- Job: closes the neck of a glass separatory funnel while it is shaken upside down, and comes out by hand for filling and draining.
- Datum: the mouth of the neck. The socket is borosilicate glass 3.3, ground 1:10, 27.1 mm across at the datum and 21.5 mm deep. Below it the bore stays 24.95 mm for 1 mm, then widens.
- Vapour at 0.5 bar pushes it out with 24 to 29 N. The user's palm holds it in.
- It is seated with a twist of about 150 N mm by finger and thumb.
- It may stand up to 80 mm above the datum. Low mass is wanted.
- It meets water, ethanol, dichloromethane and dilute hydrochloric acid, and 0 to 121 °C.
- Quantity: 4,000 a year.

The socket fixes the cone, so what remains is weight and grip. I use the socket's own glass, which expands with it and resists the same solvents.

The stopper is blown and closed from tube. The hollow saves about 19 g over a solid one, and 2.5 mm of wall is left under the ground face. The cone runs 2.5 mm past the socket, so the rounded foot lies below the seat and takes nothing from its sealing length.

The head is an upright coin, 26 mm across and 8 mm thick. At that width a 150 N mm twist needs a pair of forces of about 6 N. Its edges are rounded to 3.5 mm because the palm presses on them with up to 29 N. A domed shoulder and a 13.5 mm collar carry the head, with a 1 mm fillet at its seal. The cone is ground last, after annealing.

The model, in FreeCAD:

```python
"""Stopper."""

import math

import FreeCAD as App
import Part
from FreeCAD import Vector

TAPER = 1 / 20  # on the radius: every ground cone is 1:10, and sits home in its seat; a hand wedges it by under 0.001
EDGE_R = 1
SOCKET_D, SOCKET_L = 27.1, 21.5
DOME_H, DOME_MID = 6.5, (10.5, 4)
COLLAR_D, COLLAR_H = 13.5, 3
HEAD_D, HEAD_Z = 26, 19.5
HEAD_T, HEAD_EDGE_R = 8, 3.5
FOOT_H, STOPPER_WALL = 2.5, 2.5


def socket_r(depth):
    return SOCKET_D / 2 - TAPER * depth


def stopper_outside():
    foot, collar = SOCKET_L + FOOT_H, DOME_H + COLLAR_H
    return [(0, -foot), (socket_r(foot), -foot, FOOT_H), (socket_r(0), 0),
            (COLLAR_D / 2, DOME_H, *DOME_MID), (COLLAR_D / 2, collar, EDGE_R), (0, collar + COLLAR_H)]


def stopper_room():  # blown hollow
    floor, roof = SOCKET_L + FOOT_H - STOPPER_WALL, DOME_H - STOPPER_WALL
    return [(0, -floor), (socket_r(floor) - STOPPER_WALL, -floor, STOPPER_WALL), (socket_r(0) - STOPPER_WALL, 0, STOPPER_WALL),
            (COLLAR_D / 2, roof, STOPPER_WALL), (0, roof)]


def head_outside():
    face = HEAD_T / 2
    return [(0, -face), (HEAD_D / 2, -face, HEAD_EDGE_R), (HEAD_D / 2, face, HEAD_EDGE_R), (0, face)]


def turned(profile):
    """A profile revolved about Z."""
    points = [Vector(corner[0], 0, corner[1]) for corner in profile]
    edges = []
    start = points[0]
    for i, corner in enumerate(profile[1:], 1):
        end = points[i]
        if len(corner) == 4:  # an arc, by its middle point
            edges.append(Part.Arc(start, Vector(corner[2], 0, corner[3]), end).toShape())
            start = end
        elif len(corner) == 3:  # a rounded corner
            radius = corner[2]
            back = (start - end).normalize()
            ahead = (points[i + 1] - end).normalize()
            half = back.getAngle(ahead) / 2
            reach = radius / math.tan(half)
            arc_start, arc_end = end + back * reach, end + ahead * reach
            arc_mid = end + (back + ahead).normalize() * (radius / math.sin(half) - radius)
            edges.append(Part.LineSegment(start, arc_start).toShape())
            edges.append(Part.Arc(arc_start, arc_mid, arc_end).toShape())
            start = arc_end
        else:
            edges.append(Part.LineSegment(start, end).toShape())
            start = end
    edges.append(Part.LineSegment(start, points[0]).toShape())
    return Part.Face(Part.Wire(edges)).revolve(Vector(0, 0, 0), Vector(0, 0, 1), 360)


stopper = turned(stopper_outside())
collar_foot = [e for e in stopper.Edges if abs(e.CenterOfMass.z - DOME_H) < 1e-4]
stopper = stopper.makeFillet(EDGE_R, collar_foot)  # the foot of the collar

head = turned(head_outside())
head.Placement = App.Placement(Vector(0, 0, HEAD_Z), App.Rotation(Vector(1, 0, 0), 90))
stopper = stopper.fuse(head)
# above the foot of the collar, only the curves where head and collar meet are neither circles nor lines
seal = [e for e in stopper.Edges
        if e.CenterOfMass.z > DOME_H + EDGE_R and not isinstance(e.Curve, (Part.Circle, Part.Line))]
stopper = stopper.makeFillet(EDGE_R, seal)  # the seal of the head

stopper = stopper.cut(turned(stopper_room()))

result = stopper
Part.show(result)
```
